- Right-hand upright face of a sprayer's lifting hood.
- Coordinates in mm: x ahead of the wheels' middle, y to the right of the centreline, z above the floor.
- Top sheet: outer face at z 800 from x −495 to −95, then falling towards 752 at x 44 and ending at x 40.5. It lies over this part's upper edge.
- Plan line: y 205 from the rear to x −340, then widening evenly to y 260 at x 42.5.
- Below, a separate sloping facet meets it at z 552 from the rear to x −340, and along a line from there down to z 468 at x 42.5.
- Rear wall: outer face at x −495, covering this part's end.
- Ahead: the fixed cabinet side, whose edge is at x 45.5, behind a 3 mm seam. The hood turns up on a 6 mm hinge with its axis at x 44, z 752.
- Lifted by hand, sprayed on, seen from outside.
- 50 a year.

The plan line has one corner, so the part is a single sheet with a single fold of atan(55/382.5) = 8.2° at x −340. Two flat sheets would need a long upright weld in an outside face.

The sheet is 1.5 mm DC01, laser-cut, brushed at the edges while flat, folded, and painted after welding.

Its upper edge stops at z 798.4, just under the 1.5 mm top sheet, with 0.1 mm left for fit-up. The rear edge has the same gap to the rear wall. The upper rear corner is cut off by 1.2 mm to clear the inside of the top sheet's bend. The lower edge follows the facet's two lines, so that seam is straight on each side of the fold.

The model, in FreeCAD:

```python
"""Hood side right. Here y runs to the left, so the part lies at negative y."""

from math import atan2, cos, degrees, radians, sin, tan
import FreeCAD as App
import Part
from FreeCAD import Vector

SKIN = 1.5  # sheet, and its inside bend radius
WELD_GAP = 0.1
REAR = -495
HALF = 260
SEAM_X, SEAM_GAP = 44, 3
CABINET_TOP = 752
HOOD_LOW, HOOD_TOP, HOOD_HALF = 468, 800, 205
SHOULDER_Z = 552
CREASE_X = -340
BROW_X = -95  # where the hood's top starts to slope
HINGE_D = 6
HOOD_SLOPE = degrees(atan2(HOOD_TOP - CABINET_TOP, SEAM_X - BROW_X))
HOOD_FRONT = SEAM_X - SEAM_GAP / 2


def prism(points, way):
    """A polygon, extruded along a vector."""
    return Part.Face(Part.makePolygon(points + points[:1])).extrude(way)


def hood_line(x):
    """The height of the hood's slope."""
    return CABINET_TOP + (SEAM_X - x) * tan(radians(HOOD_SLOPE))


x0, top = REAR + SKIN + WELD_GAP, HOOD_TOP - SKIN - WELD_GAP
end = HOOD_FRONT - HINGE_D / 2 + 1

# The bent sheet, seen from above
turn = atan2(HALF - HOOD_HALF, HOOD_FRONT - CREASE_X)
near = Vector(CREASE_X, -HOOD_HALF, HOOD_LOW)
far = near + Vector(SKIN * tan(turn / 2), SKIN, 0)
front = Vector(HOOD_FRONT, -HALF, HOOD_LOW)
plan = [
    Vector(x0, -HOOD_HALF, HOOD_LOW),
    near,
    front,
    front + Vector(SKIN * sin(turn), SKIN * cos(turn), 0),
    far,
    Vector(x0, -HOOD_HALF + SKIN, HOOD_LOW),
]
up = Vector(0, 0, HOOD_TOP - HOOD_LOW)
side = prism(plan, up)
for corner, radius in ((near, SKIN), (far, 2 * SKIN)):
    middle = corner + up * 0.5
    bend = [e for e in side.Edges if e.CenterOfMass.distanceToPoint(middle) < 0.01]
    side = side.makeFillet(radius, bend)

# Its outline, seen from the side
under = SKIN / cos(radians(HOOD_SLOPE)) + WELD_GAP
chamfer = 1.2
view = [
    Vector(x0, 0, SHOULDER_Z + WELD_GAP),
    Vector(CREASE_X, 0, SHOULDER_Z + WELD_GAP),
    Vector(SEAM_X, 0, HOOD_LOW),
    Vector(SEAM_X, 0, hood_line(end) - under - 3),
    Vector(end, 0, hood_line(end) - under),
    Vector(BROW_X - 0.3, 0, top),
    Vector(x0 + chamfer, 0, top),
    Vector(x0, 0, top - chamfer),
]
side = side.common(prism(view, Vector(0, -(HALF + 5), 0)))

result = side
Part.show(result)
```
